Design the painted band that wraps the rear and sides of the robot's base, under the scanner slot. Heights from the floor; x, y from the middle, y forward.

- Outside: oval of exponent 2.7, alike to front and rear: half width 237 and depth 277 at height 190; 234 and 270 at 270; 227 and 260 at the top, 345.
- Steel deck, top at 325, with holes for 3.5 mm screws at (±185, −152), (±210, 0), (±200, 115).
- Skirts below: upper edge at 203 across the rear, rising between y −243 and −153 to 283 along the sides.
- Front band: meets it at y 140.
- Slot cover: fills the top to 26.8 inside the outline. Its tongue drops over the rear to 298.8, 319 wide at the top and 251 at its foot.

Panel gaps 0.8. Expect trolley knocks and shoves of 140 N. 800 a year.

A curved, painted panel at 800 a year suits a moulding, and ABS takes knocks and paint well. The wall is 3 mm at the sides and thickens to 5 across the rear.

The outside narrows toward the top, so the band draws straight up off its core with no slides for the walls. It closes at 345 mm with a 12 mm rounded shoulder, which turns in by 26 mm to meet the slot cover. This inward rim also stiffens the sides and the rear corners; across the rear the cut-out for the cover's tongue removes it.

Six bosses hang from the shoulder down to the deck, 17 mm long. Screws come up from below, so none shows and the band is held close to its upper edge along both sides. The bosses are cored and tapered to draw with the rest.

The lower edge follows the skirts, and the rear is cut out for the cover's tongue. A narrow slit runs down from that cut-out to 274 mm, 103 mm to one side of the middle; its edges lean by 3 degrees where the mould halves shut.

Below the cut-out the rear is a strip 94 mm high, with no rim, screw or backing over 312 mm, so its own thickness must take the shove of 140 N. Taken as flat with free ends, it sees 140 × 312 / 4 = 10,900 N mm. At 3 mm thick that would be 77 MPa, and ABS yields at about 40; even as an arch on fixed hinges it would buckle at about 110 N. So the wall thickens gradually on its inside, from 3 mm at the sides to 5 in the middle of the rear. There the stress is 10,900 / (94 × 5² / 6) = 28 MPa. A shove at the slit, where 70 mm of the height is left, gives 140 × 53 × 259 / 312 = 6,200 N mm, or 21 MPa. The strip is nowhere under 4.5 mm thick, so as an arch it holds about 110 × (4.5 / 3)³ = 370 N.

The price is a slower moulding: 5 mm of ABS cools in about (5 / 3)² = 2.8 times the time of 3 mm, which 800 a year can bear. The mould is fed at the rear, so that the thick part can be packed while it sets.

CAD program (CadQuery, mm):

```python
"""Rear band."""

import math
import cadquery as cq

FULLNESS = 2.7  # exponent of the oval plan
BASE = ((40, 233, 273, 273), (115, 238, 279, 279), (190, 237, 277, 277), (270, 234, 270, 270), (345, 227, 260, 260))
WALL = 3
GAP = 0.8  # between panels
DRAFT = 1
SLOPE = math.tan(math.radians(DRAFT))
SHUT_OFF = 3  # where the two halves of a mould shut on each other
SHUT_SLOPE = math.tan(math.radians(SHUT_OFF))
BASE_TOP = BASE[-1][0]
SKIRT_SEAM = 140  # side skirts reach this far along y; the band is parted there too
BAND_EDGE = ((300, 204), (243, 204, 25), (153, 284, 30))  # lower edge of the silver band: y, z, radius
SHOULDER_R, SHOULDER_W = 12, 26
REAR_EXTRA = 2  # the band's wall thickens by this toward the middle of the rear, where no rim stiffens it
TONGUE = ((162, 352), (156, 328, 15), (126, 298, 25))  # black tongue of the slot cover: x, z, radius
BAND_SLIT = (-103, 5.5, 274)  # x, width, lower end; its edges lean by the shut-off
BAND_BOSSES = ((185, -152), (210, 0), (200, 115))  # x, y in the rear band
SCREW = 3.5
SHEET = 4
DECK_Z = 321
SIDES = (1, -1)
DECK_TOP = DECK_Z + SHEET


def both(points):
    """Each point and its mirror image across the middle plane."""
    return [(s * p[0], *p[1:]) for p in points for s in SIDES]


def closed(half):
    """A whole outline from its right half."""
    return [*half, *[(-p[0], *p[1:]) for p in reversed(half)]]


def prism(corners, plane, origin, length):
    """An outline with corners (u, v) or (u, v, radius), drawn out along the normal of its plane."""
    start = cq.Workplane(plane, origin=origin)
    body = start.polyline([c[:2] for c in corners]).close().extrude(length)
    for u, v, *radius in corners:
        if radius:
            middle = start.plane.toWorldCoords((u, v, length / 2)).toTuple()
            body = body.edges(cq.selectors.NearestToPointSelector(middle)).fillet(radius[0])
    return body


def sizes_at(rows, z):
    """Half width, rear and front depth at a height, on the smooth curve through the rows."""
    weights = [math.prod((z - o[0]) / (r[0] - o[0]) for o in rows if o is not r) for r in rows]
    return [sum(w * r[k] for w, r in zip(weights, rows)) for k in (1, 2, 3)]


def oval_points(rows, z, inset, count):
    a, rear, front = (s - inset for s in sizes_at(rows, z))
    points = []
    for k in range(count):
        c, s = math.sin(2 * k * math.pi / count), math.cos(2 * k * math.pi / count)
        r = (abs(c) ** FULLNESS + abs(s) ** FULLNESS) ** (-1 / FULLNESS)
        points.append(cq.Vector(-a * r * c, (front if s > 0 else rear) * r * s, z))
    return points + points[:1]


def oval(rows, z, inset=0.0):
    """The plan of a skin at a height, as its left and right half."""
    points = oval_points(rows, z, inset, 32)
    halves = ((points[:17], -1), (points[16:], 1))
    speed = (points[1] - points[0]).Length
    return cq.Wire.assembleEdges(
        [
            cq.Edge.makeSpline(
                p,
                tangents=[cq.Vector(s * speed, 0, 0), cq.Vector(-s * speed, 0, 0)],
                parameters=list(range(17)),
                scale=False,
            )
            for p, s in halves
        ]
    )


def skin(rows, inset, top, edge):
    """The solid inside a skin, closed at top with a rounded edge. It runs past the lower end."""
    low = rows[0][0] - 8
    sections = [oval(rows, low + (top - low) * k / (len(rows) - 1), inset) for k in range(len(rows))]
    return cq.Workplane(obj=cq.Solid.makeLoft(sections)).faces(">Z").edges().fillet(edge)


def under_band():
    """All that lies below the band's lower edge."""
    return prism(closed([(300, 0), *BAND_EDGE]), "YZ", (-300, 0, 0), 600)


def tongue():
    return prism(closed(TONGUE), "XZ", (0, -150, 0), 150)


def slot_floor():
    """The opening inside the band's shoulder."""
    plan = oval(BASE, BASE_TOP, SHOULDER_W).translate(cq.Vector(0, 0, -25))
    return cq.Workplane(obj=cq.Solid.extrudeLinear(plan, [], cq.Vector(0, 0, 90)))


def band_slit():
    (x, w, low), high = BAND_SLIT, 310
    mouth = w / 2 + (high - low) * SHUT_SLOPE
    corners = [(x - mouth, high), (x - w / 2, low, 2), (x + w / 2, low, 2), (x + mouth, high)]
    return prism(corners, "XZ", (0, -200, 0), 100)


def at_bosses(shape):
    """A shape at the tip of each screw boss."""
    return (
        cq.Workplane("XY", origin=(0, 0, DECK_TOP))
        .pushPoints(both(BAND_BOSSES))
        .eachpoint(lambda loc: shape.moved(loc), True)
    )


inside = tuple((z, a, rear - REAR_EXTRA, front) for z, a, rear, front in BASE)
rear_half = cq.Workplane("XY", origin=(-300, -300, 100)).box(
    600, 300 + SKIRT_SEAM - GAP / 2, 300, centered=False
)

band = (
    skin(BASE, 0.0, BASE_TOP, SHOULDER_R)
    .cut(skin(inside, WALL, BASE_TOP - WALL, SHOULDER_R - WALL))
    .cut(under_band())
    .cut(slot_floor())
    .intersect(rear_half)
)

# Screw bosses, cored down to the wall and ending inside it
length = BASE_TOP - WALL - DECK_TOP
reach = length + 1
mouth = 0.84 * SCREW / 2
boss = cq.Solid.makeCone(SCREW, SCREW + reach * SLOPE, reach)
core = cq.Solid.makeCone(mouth, mouth - 0.55 * SLOPE * length, length - 0.3)
band = band.union(at_bosses(boss)).cut(at_bosses(core))

result = band.cut(tongue()).cut(band_slit())
```
